Needed: 180 a year of the piece that carries both end-stop buffers of a robot's shoulder. It stands on a cheek beside the swinging hub. Measure from the shoulder axis, along the block's centre line.

- Cheek: flat face, with holes for two M6 screws from behind at 64, 9 to either side; the screws reach 12 into the block. A round 6 mm pin at 54 and a diamond pin at 72 stand up to 10 proud.
- Buffers: two, 32 long, ends 22 across, stroke 16, each held by an M6 × 16 screw through a 5 mm foot.
- The hub's two lugs have flat faces in planes through the axis, from 6 to 49 above the cheek. They touch the buffers 45.5° to either side of the centre line, and press at a radius of 56.
- A lug should lie flat on its buffer at half stroke.
- Load: 2.5 kN on one buffer.
- Room: 60 between the cheeks, and 80 from the axis outward.

Two buffers have to face two lugs from one small foot, so the block is a wedge, milled from 6061 with its outline cut in one set-up.

A lug turns by about 10° between first touch and half stroke. The flanks therefore stand at 35.4° to the centre line, not 45.5°, and the lug then lies flat on the half-pressed buffer. Each seat is 26 wide for the buffer's 22 mm end. The back lies at 77 and the block is 45 tall.

The buffers' M6 threads are 13 deep, and their drilled holes, 15.5 deep, would run into each other at the middle. They sit at different heights, 33 and 24 above the foot, which keeps them apart and above the foot's own threads.

At 33 up, the outward part of the blow, 2.5 × sin 35.4° = 1.45 kN, tips the block over its back edge, 13 behind the screws. That asks 1.45 × 33 / 13 = 3.7 kN of the two M6 screws together. The sideways part adds about 2 kN on the far one, which stays well below its tightening force. The pins keep the block from creeping.

The part in CadQuery (millimetres):

```python
"""Stop block. A wedge behind the hub, with a buffer on each flank; it stands on the brake cheek at z = 0, and z is the shoulder axis."""

import math
import cadquery as cq

ARM_UP, ARM_DOWN = 25, 90  # limits above and below the horizontal
PITCH = {1.6: 0.35, 3: 0.5, 4: 0.7, 5: 0.8, 6: 1, 7: 0.5, 8: 1.25, 10: 1.5, 30: 1.5}
RUN_OUT = 2.5  # pitches drilled beyond a blind thread
CHEEK_DOWEL_D = 6
CHEEK_DOWEL_L = 20
BUFFER_END_D = 22
BUFFER_L = 32
BUFFER_STROKE = 16
BUFFER_R = 56
BUFFER_THREAD = 13
LUG_ANGLE, STOP_GAP = 76, 1  # the lugs' faces stand so far to each side of the arm's tube, and touch their buffers so far past the limits
STOP_TOUCH = 180 - LUG_ANGLE - (ARM_UP + ARM_DOWN) / 2 - STOP_GAP  # to each side of the block's centre line
STOP_ANGLE = STOP_TOUCH - math.degrees(math.atan2(BUFFER_STROKE, 2 * BUFFER_R - BUFFER_END_D))  # a lug lies flat on its half-flattened buffer
STOP_SEAT_W, STOP_HEELS, STOP_BACK, STOP_L = 26, (33, 24), 77, 45  # a seat's width, the seats' heights, the block's back and length
STOP_SCREWS, STOP_THREAD, STOP_PINS = [(64, -9), (64, 9)], 14, [(54, 0), (72, 0)]  # two M6; round pin and diamond pin


def bore(points, d, depth):
    """Holes up from the foot."""
    return cq.Workplane("XY").pushPoints(points).circle(d / 2).extrude(depth)


def tap(plane, points, size, depth):
    """Threaded holes that go down from a face, with their core drilled deeper; the points are in the face's coordinates."""
    face = cq.Workplane(plane)
    thread = face.pushPoints(points).circle(size / 2).extrude(-depth)
    core = cq.Workplane(plane).pushPoints(points).circle((size - PITCH[size]) / 2).extrude(-(depth + RUN_OUT * PITCH[size]))
    return thread.union(core)


BUFFER_SEATS = [
    cq.Plane(
        cq.Location((0, 0, 0), (0, 0, 1), side * STOP_ANGLE)
        * cq.Location((BUFFER_R, side * (BUFFER_STROKE / 2 - BUFFER_L), z), (1, 0, 0), -90 * side)
    )
    for side, z in zip((-1, 1), STOP_HEELS)
]


def stop_outline():
    near, far = [BUFFER_SEATS[1].toWorldCoords((s * STOP_SEAT_W / 2, 0, 0)) for s in (-1, 1)]
    side = [(near.x, near.y), (far.x, far.y), (STOP_BACK, far.y)]
    return [*[(x, -y) for x, y in side], *reversed(side)]


foot = cq.Plane(origin=(0, 0, 0), xDir=(1, 0, 0), normal=(0, 0, -1))
block = (
    cq.Workplane("XY")
    .polyline(stop_outline())
    .close()
    .extrude(STOP_L)
    .edges("|Z")
    .edges("not >X")
    .fillet(1)
    .edges("|Z and >X")
    .fillet(3)
)
block = block.cut(tap(foot, [(x, -y) for x, y in STOP_SCREWS], 6, STOP_THREAD))
block = block.cut(bore(STOP_PINS, CHEEK_DOWEL_D, CHEEK_DOWEL_L / 2 + 2))
for seat in BUFFER_SEATS:
    block = block.cut(tap(seat, [(0, 0)], 6, BUFFER_THREAD))

result = block
```
